Distances here are in mm behind the iris plane of an enlarger lens. The part is the cell that holds the rear glass on the lens's axis, and it is also what the lens stands on when it is put down.

The barrel offers an end face at 13.3, a pilot bore 41.4 across and 1.4 deep, and an M41 × 0.5 thread from 7.8 to 11.9. Its web ends at 1.85.

The meniscus is 28.57 across and rests on a flat at 2.9, outside diameter 26.6. The doublet is 32.97 across, with its edge from 6.0 to 11.6 and its rear vertex at 20.1. An M36 × 0.5 ring clamps it, between 15.9 and 19.0. It rests on a spacer ring, 32.94 across and from 4.3 to 5.8, which stands on the meniscus and shares the doublet's bore.

The whole cell must pass through the lens board's M46 × 0.75 thread and end before 25. Glass stays 0.5 off the bench. No shimming is allowed, and weight matters.

The lens board sets the outside: its thread leaves a bore of about 45.2 mm, so the cell is 45.0 mm across. It ends at 21, which keeps the glass 0.9 mm off the bench.

I turn it from aluminium 6061-T6; in brass it would weigh about 45 g more. Glass bores, lip, pilot, seat and both threads come from one chucking, so the glass shares the pilot's axis. The pilot has 0.01 mm of radial play, and the seat on the barrel's end face fixes the air gap.

The bores are 28.6 and 33 mm, with lead-in cones. The nose begins at 2.1, 0.25 mm clear of the web. Both threads run out into reliefs. The rear mouth flares by 1.5 mm, which leads the clamping ring in.

Black anodising cuts reflections; pilot and glass bores are masked to keep their fit.

The model, in CadQuery:

```python
"""Rear cell. z = 0 is its rear end, and z rises towards the iris plane at IRIS_Z.

Names in _Z are heights over the rear end, names in _H distances behind the iris plane.
"""

import cadquery as cq

IRIS_Z = 21
EDGE, SMALL_EDGE = 0.3, 0.2  # chamfers on edges and thread starts
RELIEF_IN, RELIEF_IN_W, RELIEF_OUT, RELIEF_W = 0.2, 1.3, 0.4, 1  # the grooves that the threads run out into
LIP_H = 2.9
DOUBLET_R = 16.5
MENISCUS_R = 14.3
MENISCUS_CLEAR_R = 13.3
MOUNT_Z = 7.7
CELL_THREAD_R = 20.5
PILOT_R, PILOT_L, PILOT_PLAY = 20.7, 1.2, 0.01  # the cell is centred by a plain pilot next to its seat
REAR_R = 22.5  # passes through the lens board's thread
CELL_R, NOSE_R, NOSE_H, MOUTH_H = 17.7, 15.5, 2.1, 15.5
LEAD_IN, FUNNEL_H, LEDGE_H = 0.5, 3.8, 4.5  # cones lead doublet and meniscus into their bores
REAR_STEP_Z = 12.5
REAR_FLARE = 1.5
RETAINER_R = 18


def glass_bores():
    """The inside of the cell, from the doublet's lead-in to the lip and round the nose: radius, distance behind the iris plane."""
    return [(DOUBLET_R + LEAD_IN, MOUTH_H), (DOUBLET_R, MOUTH_H - 2 * LEAD_IN), (DOUBLET_R, LEDGE_H),
            (MENISCUS_R + SMALL_EDGE, FUNNEL_H + EDGE), (MENISCUS_R, FUNNEL_H), (MENISCUS_R, LIP_H), (MENISCUS_CLEAR_R, LIP_H),
            (MENISCUS_CLEAR_R, NOSE_H), (NOSE_R, NOSE_H), (CELL_R, NOSE_H + CELL_R - NOSE_R)]


def spigot(step, face):
    """What enters the barrel, from a cell's step to its seat face: thread, relief and pilot."""
    way = 1 if face > step else -1
    neck, pilot, end = CELL_THREAD_R - RELIEF_OUT, PILOT_R - PILOT_PLAY, face - way * PILOT_L
    return [(CELL_R, step), (CELL_THREAD_R - EDGE, step), (CELL_THREAD_R, step + way * EDGE), (CELL_THREAD_R, end - way * RELIEF_W),
            (neck, end - way * RELIEF_W), (neck, end), (pilot, end), (pilot, face)]


relief, floor = RETAINER_R + RELIEF_IN, IRIS_Z - MOUTH_H
profile = [*[(r, IRIS_Z - h) for r, h in glass_bores()], *spigot(REAR_STEP_Z, MOUNT_Z),
           (REAR_R - EDGE, MOUNT_Z), (REAR_R, MOUNT_Z - EDGE), (REAR_R, EDGE), (REAR_R - EDGE, 0),
           (RETAINER_R + REAR_FLARE, 0), (RETAINER_R, REAR_FLARE), (RETAINER_R, floor - RELIEF_IN_W),
           (relief, floor - RELIEF_IN_W), (relief, floor)]
cell = cq.Workplane("XZ").polyline(profile).close().revolve(360, (0, 0, 0), (0, 1, 0))

result = cell
```
